We need a threaded port for both ends of an oil return line on a steel filter housing. One design serves both places.

- Upper place: an 18 mm hole in a flat 5 mm steel floor. The port hangs below, and nothing may stand above the floor's top face, or oil stays behind.
- Lower place: an 18 mm hole in the side of a steel pipe, 114.3 mm outside with a 3 mm wall. A short stub inside the pipe does no harm.
- Screwed in: brass fittings with a G1/4 parallel thread (ISO 228) 8 mm long, which seal on the port's end face. Their hexagons are 17 and 19 mm across flats.
- The line is a tube of 7.5 mm bore; the port must not be narrower.
- Mineral oil and water at 5 to 80 °C, 50 kPa gauge, no leaks.
- The housing is welded, then powder coated.
- Quantity: 600 a year, two per filter.

Turned from S235 bar, because the boss is round and has to weld to a steel floor and a steel pipe.

A 17.6 mm spigot locates it in the 18 mm hole, and a 22 mm shoulder stops it on the outside. The spigot is 5 mm long, so it ends level with the floor's top face. In the 3 mm pipe wall it stands 2 mm into the bore, which is allowed. On the round pipe the flat shoulder leaves a gap of up to 1.1 mm at its edge, which the weld fills.

The body is 25 mm long with the G1/4 thread in its outer 12 mm. That takes the 8 mm male thread with 4 mm to spare, and keeps the thread 13 mm from the welded shoulder. The 11.8 mm tapping bore runs right through and is wider than the tube's 7.5 mm.

The end face is turned square to the thread and chamfered 0.5 mm, which leaves a flat ring 3.9 mm wide. Thread and face are masked during coating.

CAD program (build123d, mm):

```python
"""Drain boss. A G1/4 weld boss for each end of the drain line: shoulder on z = 0, spigot through the wall below.

Under the housing's floor it hangs the other way up, with the thread at the bottom."""

from build123d import *

PLATE_T = 5
FIT_UP = 0.4  # play on the diameter between the spigot and its hole
BREAK = 0.5  # chamfer on turned edges
PORT_D = 13.157
PORT_DRILL = 11.8
PORT_DEPTH = 12
BOSS_D, BOSS_L, BOSS_HOLE = 22, 25, 18


def ring(outside, bore, height, holes=None):
    """A ring or tube standing on z = 0, with a pattern of holes if it has one."""
    with BuildPart() as part:
        with BuildSketch():
            Circle(outside / 2)
            Circle(bore / 2, mode=Mode.SUBTRACT)
            if holes:
                diameter, places = holes
                with Locations(*places):
                    Circle(diameter / 2, mode=Mode.SUBTRACT)
        extrude(amount=height)
    return part.part


def rims(part, z):
    """The circular edges at height z, from the smallest to the largest."""
    return part.edges().filter_by(GeomType.CIRCLE).filter_by_position(Axis.Z, z - 0.01, z + 0.01).sort_by(SortBy.RADIUS)


with BuildPart() as part:
    add(ring(BOSS_D, PORT_DRILL, BOSS_L))
    chamfer(rims(part, BOSS_L)[-1], BREAK)
    with Locations((0, 0, -PLATE_T)):
        add(ring(BOSS_HOLE - FIT_UP, PORT_DRILL, PLATE_T))
    with Locations((0, 0, BOSS_L)):
        Hole(PORT_D / 2, PORT_DEPTH)

result = part.part
```
